Each of a drone camera's four M2 side screws passes through a rubber bush. We need a spacer that lets the screw be tightened fully while the bush keeps a fixed squeeze.

The bush has a 3.2 mm bore, 7.5 mm flanges and must end up 4.5 mm long, measured from the camera's side face. The screw's head is 3.8 mm across and 0.9 mm high; the screw is 7 mm long and needs 2 mm of thread in the camera.

Propeller tips pass 7.6 mm from the camera's face, and the camera can sway 1.3 mm towards them. Four per craft, 1,200 a year.

The screw's full tension must go through metal to the camera, so this is a small flanged tube, turned from aluminium 7075-T6 bar in one set-up.

The barrel is 4.5 mm long, exactly the length the bush must have. Once its end meets the camera, more torque can't squeeze the rubber further. It is 3.2 mm in diameter to fill the bush, and its 2.2 mm bore clears the screw, which leaves a 0.5 mm wall.

The flange is 8 mm across, so it covers the bush's 7.5 mm flange all round. It is only 0.4 mm thick because of the propeller. Sleeve and screw head together stand 5.8 mm off the camera, 1.8 mm short of the blades, and 0.5 mm remains at full sway. The screw still reaches 2.1 mm into the camera.

A 0.2 mm chamfer on the barrel's end helps it into the rubber.

The part in CadQuery (millimetres):

```python
"""Camera sleeve. Its screw draws it hard against the camera; its length sets the bush's squeeze."""

import cadquery as cq

M2_CLEAR = 2.2
EDGE_BREAK = 0.2
BUSH_BORE = 3.2
BUSH_OUTSIDE = 0.6
WASHER_D = 8
SLEEVE_FLANGE = 0.4
CHEEK_OUT = 13.9
CAMERA_W = 20
SLEEVE_L = CHEEK_OUT + BUSH_OUTSIDE - CAMERA_W / 2

result = (
    cq.Workplane("XY")
    .circle(BUSH_BORE / 2)
    .extrude(SLEEVE_L)
    .faces("<Z")
    .edges()
    .chamfer(EDGE_BREAK)
    .faces(">Z")
    .workplane()
    .circle(WASHER_D / 2)
    .extrude(SLEEVE_FLANGE)
    .faces(">Z")
    .workplane()
    .hole(M2_CLEAR)
)
```
